- Closes the open side of a small momentum wheel's housing, to keep dust out and fingers off the rotor.
- The housing's face is 42 square with corners of radius 4. It is open over Ø38 in the middle.
- The housing stands on one of its four sides, screwed to a flat carrier that reaches 0.5 past this face, under the cover's edge.
- Four M2 threads in that face, 4.2 deep, at ±17 by ±17 from the centre.
- The rotor, Ø37, turns at up to 8,000 rpm with its face 1.0 below the housing's face. It must never touch.
- Loads: a 50 N push from a thumb during assembly; its own weight at 15 g in launch.
- It comes off whenever the rotor is rebalanced.
- Two a year, for use in vacuum.

Nothing here needs a third dimension, so the cover is a flat blank, laser cut from 5052-H32 sheet. It is 41.4 square with corners of radius 3.7, so that every edge lies 0.3 inside the housing's outline, which leaves no edge to catch.

The housing's full 42 square would be too large for the side on which the housing stands. The holes let the cover shift by 0.1 and the laser may add 0.1, so its edge could stand 0.2 below the housing and tip the wheel on its carrier. Set back by 0.3, the edge stays at least 0.1 above the carrier.

Thickness is settled by the thumb. At 1.5 mm, a 50 N push in the middle of the Ø38 opening bends the sheet by about 0.04 mm, taken as a simply supported disc. The rotor is 1.0 away. Launch adds almost nothing, since the cover weighs about 7 g.

The four holes are 2.2, plain clearance for M2. A standard 5 mm screw then has 3.5 in the housing and stops short of the thread's end at 4.2. With no spigot or lip, the cover lifts straight off for balancing.

The model, in build123d:

```python
"""Wheel cover."""

from build123d import *

CLEAR = {1.6: 1.8, 2: 2.2, 2.5: 2.7, 3: 3.2}
HOUSING = 42
HOUSING_ROUND = 4
CORNER_SCREW = 17
COVER_T = 1.5
COVER_IN = 0.3  # each edge lies so far inside the housing's, to stay off the carrier
DOWN = (Align.CENTER, Align.CENTER, Align.MAX)


def corners(x, y, about=(0, 0)):
    return [(about[0] + i * x, about[1] + j * y) for i in (-1, 1) for j in (-1, 1)]


WHEEL_CORNERS = corners(CORNER_SCREW, CORNER_SCREW)


def hole(d, depth):
    Cylinder(d / 2, depth, align=DOWN, mode=Mode.SUBTRACT)


def plain(w, h, radius=0):
    with BuildSketch() as outline:
        RectangleRounded(w, h, radius) if radius else Rectangle(w, h)
    return outline.sketch


with BuildPart() as cover:
    extrude(plain(HOUSING - 2 * COVER_IN, HOUSING - 2 * COVER_IN, HOUSING_ROUND - COVER_IN), amount=COVER_T)
    with Locations(*[(x, y, COVER_T) for x, y in WHEEL_CORNERS]):
        hole(CLEAR[2], COVER_T)

result = cover.part
```
